A small eight-pole servo motor has a stator ring of twelve separate teeth, each a stack of sheets. Four of the teeth also let a tie screw through. This is the sheet for those four.
- Datum: shaft axis, X along the tooth.
- Rotor: 19.4 mm across, running in a 20 mm bore.
- Neighbouring teeth meet it at ±15°; they must lock in line and be laser-welded from outside.
- Tie screw: M2.5 at radius 19.
- Body: 38 mm circle, which may bulge to radius 22 round the screw, less a 0.15 mm sealing coat.
- Coil: 60 turns of 0.33 mm wire round the tooth, behind 0.2 mm film, wound before the ring is closed.
- Flux: 0.049 mWb a tooth over an 11.5 mm core, at up to 333 Hz.
- The stack, 8.5 mm high here, must hold together without glue.
- Number: 68 a motor, about two million a year.

Two million sheets a year call for a progressive die. The sheet is 0.5 mm M400-50A, so seventeen make the 8.5 mm stack.

The tooth is 2.6 mm wide: 0.049 mWb over 2.6 × 11.5 mm is 1.6 T, about as far as this steel should be driven. A wider tooth would take room from the coil. Since the coil is wound in the open, the shoes can spread to 4.7 mm and leave slot openings of only 0.5 mm at the bore, which keeps cogging low.

Two half-sheared dimples, 0.25 deep, press into the sheet before and hold the stack. A rib of 0.55 radius on one joining face enters a groove on the next tooth, and a small vee at each seam takes the weld.

The ear is rounded about the screw's centre. Its 2.8 mm hole leaves 0.95 mm of steel outside.

The part in CadQuery (millimetres):

```python
"""Eared lamination."""

from math import asin, atan2, cos, hypot, radians, sin, tan
import cadquery as cq

FRAME = 38
EAR_R = 2.5
TIE_R = 19
TIE_CLEAR = 2.8
TEETH = 12
TOOTH_PITCH = 360 / TEETH
LAM_T = 0.5
BORE_D = 20
TOOTH_W, SHOE_W, SHOE_EDGE, SHOE_ROOT, YOKE_X = 2.6, 4.7, 10.3, 10.9, 15.5  # slot openings of 0.5
RIB_AT, RIB_R, SEAM_NOTCH = 17.5, 0.55, 0.2
DIMPLES, DIMPLE_D, DIMPLE_H, DIMPLE_PRESS = ((12, 0), (14.6, 0)), 1, 0.25, 0.02  # the die locks each lamination into the one before
SKIN_T = 0.15  # the coat that seals the stack's outside
SLIP = 0.01


def polar(r, angle):
    return r * cos(radians(angle)), r * sin(radians(angle))


def lean(angle, length):
    return length * tan(radians(angle))


def tooth_ear(outside):
    """The lobe round a tie screw, which spans one segment from seam to seam."""
    x, y = polar(outside / 2, TOOTH_PITCH / 2)
    lobe = EAR_R - (FRAME - outside) / 2
    flank = atan2(y, TIE_R - x) - asin(lobe / hypot(y, TIE_R - x))
    touch_x, touch_y = TIE_R + lobe * sin(flank), lobe * cos(flank)
    return (
        cq.Workplane("XY")
        .moveTo(x, -y)
        .lineTo(touch_x, -touch_y)
        .threePointArc((TIE_R + lobe, 0), (touch_x, touch_y))
        .lineTo(x, y)
        .close()
        .extrude(LAM_T)
    )


def tooth_segment(outside):
    """One segment, its tooth along X. A rib on one joining face enters the groove of the next."""
    half = TOOTH_PITCH / 2
    side = [(BORE_D / 2 - 1, SHOE_W / 2), (SHOE_EDGE, SHOE_W / 2), (SHOE_ROOT, TOOTH_W / 2), (YOKE_X, TOOTH_W / 2), (YOKE_X, lean(half, YOKE_X)), polar(FRAME, half)]
    ring = cq.Workplane("XY").circle(outside / 2).circle(BORE_D / 2).extrude(LAM_T)
    tie_hole = cq.Workplane("XY").center(TIE_R, 0).circle(TIE_CLEAR / 2).extrude(LAM_T)
    rib = cq.Workplane("XY").center(*polar(RIB_AT, -half)).circle(RIB_R).extrude(LAM_T)
    groove = cq.Workplane("XY").center(*polar(RIB_AT, half)).circle(RIB_R + SLIP).extrude(LAM_T)
    # A vee at each seam takes the laser weld
    vees = (
        cq.Workplane("XY")
        .polarArray(outside / 2 + SEAM_NOTCH, -half, TOOTH_PITCH, 2)
        .polygon(4, 4 * SEAM_NOTCH)
        .extrude(LAM_T)
    )
    return (
        cq.Workplane("XY")
        .polyline([(x, -y) for x, y in side] + side[::-1])
        .close()
        .extrude(LAM_T)
        .intersect(ring)
        .union(tooth_ear(outside))
        .cut(tie_hole)
        .union(rib)
        .cut(groove)
        .cut(vees)
    )


dimples = cq.Workplane("XY").pushPoints(DIMPLES).circle(DIMPLE_D / 2).extrude(DIMPLE_H)
bumps = (
    cq.Workplane("XY", origin=(0, 0, LAM_T))
    .pushPoints(DIMPLES)
    .circle((DIMPLE_D + DIMPLE_PRESS) / 2)
    .extrude(DIMPLE_H)
)

result = tooth_segment(FRAME - 2 * SKIN_T).cut(dimples).union(bumps)
```
